One housing at each end of a lathe headstock holds a sealed ball bearing, 80 mm outside and 18 mm wide, in a steel wall. Measured from the wall's faced outer seat, 131 mm across, the wall is 7 mm thick with a 96 mm bore and six M6 threads on a 113 mm circle; the front bearing lies from 17 mm inside to 1 mm outside and takes up to 2,400 N of inward thrust, while the rear one lies 1 mm further out and must be free to slide. A cover with a 79.9 mm spigot, 7.4 mm long, clamps the front bearing's outer ring, and a belt runs 14.5 mm outside the rear seat. Both ends use the same piece, so 20 are needed a year.

One shape has to locate a bearing at the front and let one float at the rear. I turn it from hollow steel bar: a 130 mm flange, 8 mm thick, and a 96 mm boss, 22 mm long, that centres it in the wall. The 80 mm seat ends at a shoulder 17 mm inside. At the front the ring rests on that shoulder and leaves 7 mm for the cover's 7.4 mm spigot, so the cover presses on the ring before it meets the flange. At the rear the ring stays 1 mm clear and can slide. The shoulder is 5 mm thick; 2,400 N over π × 80 × 5 mm² shears it at 2 MPa. The flange leaves 6.5 mm to the belt, enough for low screw heads.

CAD program (FreeCAD, mm):

```python
"""Bearing housing."""

import math
import FreeCAD as App
import Part
from FreeCAD import Vector

PZ = Vector(0, 0, 1)
CLEAR = {3: 3.4, 4: 4.5, 5: 5.5, 6: 6.6, 8: 9, 12: 13.5}
LEAD_IN = 0.5
BEARING_D = 80
FLANGE_D, FLANGE_T, BOSS_D, BOSS_L, SEAT_DEEP, FLANGE_CIRCLE = 130, 8, 96, 22, 17, 113
FLANGE_HOLES = [(FLANGE_CIRCLE / 2 * math.cos(math.radians(a)), FLANGE_CIRCLE / 2 * math.sin(math.radians(a))) for a in range(0, 360, 60)]


def on_z(z, pairs):
    return [Vector(x, y, z) for x, y in pairs]


def bore(shape, points, way, d, depth):
    """Holes in a face that looks along way."""
    return shape.cut([Part.makeCylinder(d / 2, depth, p, way * -1) for p in points])


def turn(profile):
    """Revolves (diameter, z) points about z."""
    points = [Vector(d / 2, 0, z) for d, z in profile]
    face = Part.Face(Part.makePolygon(points + points[:1]))
    return face.revolve(Vector(0, 0, 0), PZ, 360)


HOUSING_OUT = [(BOSS_D - 0.02 - 2 * LEAD_IN, -BOSS_L), (BOSS_D - 0.02, LEAD_IN - BOSS_L), (BOSS_D - 0.02, 0), (FLANGE_D, 0), (FLANGE_D, FLANGE_T)]
HOUSING_IN = [(BEARING_D + 2 * LEAD_IN, FLANGE_T), (BEARING_D, FLANGE_T - LEAD_IN), (BEARING_D, -SEAT_DEEP), (BEARING_D - 8, -SEAT_DEEP), (BEARING_D - 8, -BOSS_L)]

housing = turn(HOUSING_OUT + HOUSING_IN)
housing = bore(housing, on_z(FLANGE_T, FLANGE_HOLES), PZ, CLEAR[6], FLANGE_T)

result = housing
Part.show(result)
```
